This part sits on top of a coil spring that presses a truck's drive wheel on the floor. A screw above it sets the force.

- Spring: 52 mm outside, 8.5 mm wire, 68 N/mm, 184 mm long when free and 150 when set. The wheel's travel squeezes it by up to 8 mm more.
- Screw: M12, on the spring's axis, pushing down with its plain chamfered end. It must not wander off the centre.
- The arm that holds the screw has its underside 196 mm above the spring's foot. With the screw wound back, the free spring and this part must fit under it.
- Indoor use, near a floor that is sometimes wet-cleaned.
- Two a truck, 600 a year.

Set at 150 mm the spring pushes with 34 × 68 = 2.3 kN, and with 2.9 kN at the end of the travel. The part is round throughout, so it is turned from C45 bar and zinc plated.

A 34 mm pilot enters the spring's 35 mm bore. It is 16 mm long, nearly two wire thicknesses, with a 2 mm chamfer to lead it in. The flange matches the spring's 52 mm. Between the free spring and the arm there are 12 mm; a 10 mm flange leaves 2.

A socket in the top, 12.5 mm wide and 4 mm deep, keeps the screw's end in the middle. The screw's end face, 9.6 mm across inside its chamfer, presses with about 39 MPa, which C45 bears easily.

CAD program (FreeCAD, mm):

```python
"""Spring seat. The jack bolt stands in its socket, and winds the spring down from its free length."""

import FreeCAD as App
import Part
from FreeCAD import Vector

SPRING_D = 52
SPRING_WIRE = 8.5
SPRING_SEAT_T = 10
JACK_SOCKET = 4


def turned(profile):
    """Revolves (diameter, z) or (diameter, z, chamfer) about z."""
    points, corners = [Vector(c[0] / 2, 0, c[1]) for c in profile], []
    for k, (corner, p) in enumerate(zip(profile, points)):
        if len(corner) > 2:
            for q in (points[k - 1], points[(k + 1) % len(points)]):
                corners.append(p + (q - p).normalize() * corner[2])
        else:
            corners.append(p)
    face = Part.Face(Part.makePolygon(corners + corners[:1]))
    return face.revolve(Vector(0, 0, 0), Vector(0, 0, 1), 360)


pilot, floor = SPRING_D - 2 * SPRING_WIRE - 1, SPRING_SEAT_T - JACK_SOCKET
seat = turned([(0, -16), (pilot, -16, 2), (pilot, 0), (SPRING_D, 0), (SPRING_D, SPRING_SEAT_T, 1), (12.5, SPRING_SEAT_T), (12.5, floor), (0, floor)])

result = seat
Part.show(result)
```
